A 3 mm braided polyester rope leaves a starter housing through a plastic sleeve, and this part must keep the rope off the plastic. Measured inward from the sleeve's outer face: that face is flat and 15.5 mm across, with an R1 edge. The hole is 7.3 mm there and 7.1 mm at the inner end, 8.5 mm in, where a flat pad 11.5 mm wide surrounds it. The part must stay in for good.

When the rope runs back, the pull handle comes to rest on this part. The handle's flat collar face should stop 1.5 mm outside the sleeve and be centred there; its mouth has a 45° countersink, 14 mm wide and 1 mm deep, round a 12 mm hole. Users pull at a slant, with up to 200 N in each of 10,000 starts and 500 N once. Wet grass and dust get in. We need 200,000 a year.

Rope under 200 N at a slant would cut a groove in plastic, so I choose steel: C10C, cold headed as a tube with a bell mouth, then plated with black-passivated zinc against the wet. Heading suits the shape, as nothing is undercut before fitting.

The 7 mm barrel slides into the 7.1 mm hole. Its 0.8 mm wall leaves a 5.4 mm bore for the 3 mm rope, and is thin enough to flare. After fitting, the tail is spread to 9 mm against the inner pad, which clamps the sleeve over its 8.5 mm length.

The head is 14 mm across and covers the flat of the sleeve's end. Its mouth is rounded at R2.5, so a slanted rope bends over steel and not over an edge. The head's rim is 1.5 mm high and sets where the handle stops. Above it a 45° cone, 1.2 mm high, enters the handle's countersink and centres it.

CAD program (CadQuery, mm):

```python
"""Eyelet. The head stands on the sleeve's end: the rope runs over its bell, and its cone centres the handle. The tail is flared after fitting."""

import math

import cadquery as cq

ROOT_R = 0.5
SLEEVE_END = 43.5
NECK_D, NECK_L = 14, 1.5  # the eyelet's head, between sleeve and collar
SEAT_AT = 35
EYELET_D = 7
EYELET_T = 0.8
EYELET_FLARE_D = 9
BELL_R = 2.5
CONE_L = 1.2

bore, barrel, seat, top = EYELET_D / 2 - EYELET_T, EYELET_D / 2, SEAT_AT - SLEEVE_END, NECK_L + CONE_L
cone_top = NECK_D / 2 - CONE_L
setback = ROOT_R * math.tan(math.radians(22.5))  # of the rounding where the 45 degree cone meets the top
slant = setback * math.sqrt(0.5)

result = (
    cq.Workplane("XZ")
    .moveTo(bore + EYELET_T, seat - EYELET_T)
    .lineTo(EYELET_FLARE_D / 2, seat - EYELET_T)
    .lineTo(EYELET_FLARE_D / 2, seat)
    .lineTo(barrel, seat)
    .lineTo(barrel, 0)
    .lineTo(NECK_D / 2 - ROOT_R, 0)
    .tangentArcPoint((NECK_D / 2, ROOT_R), relative=False)
    .lineTo(NECK_D / 2, NECK_L)
    .lineTo(cone_top + slant, top - slant)
    .tangentArcPoint((cone_top - setback, top), relative=False)
    .lineTo(bore + BELL_R, top)
    .tangentArcPoint((bore, top - BELL_R), relative=False)
    .lineTo(bore, seat)
    .tangentArcPoint((bore + EYELET_T, seat - EYELET_T), relative=False)
    .close()
    .revolve(360, (0, 0, 0), (0, 1, 0))
)
```
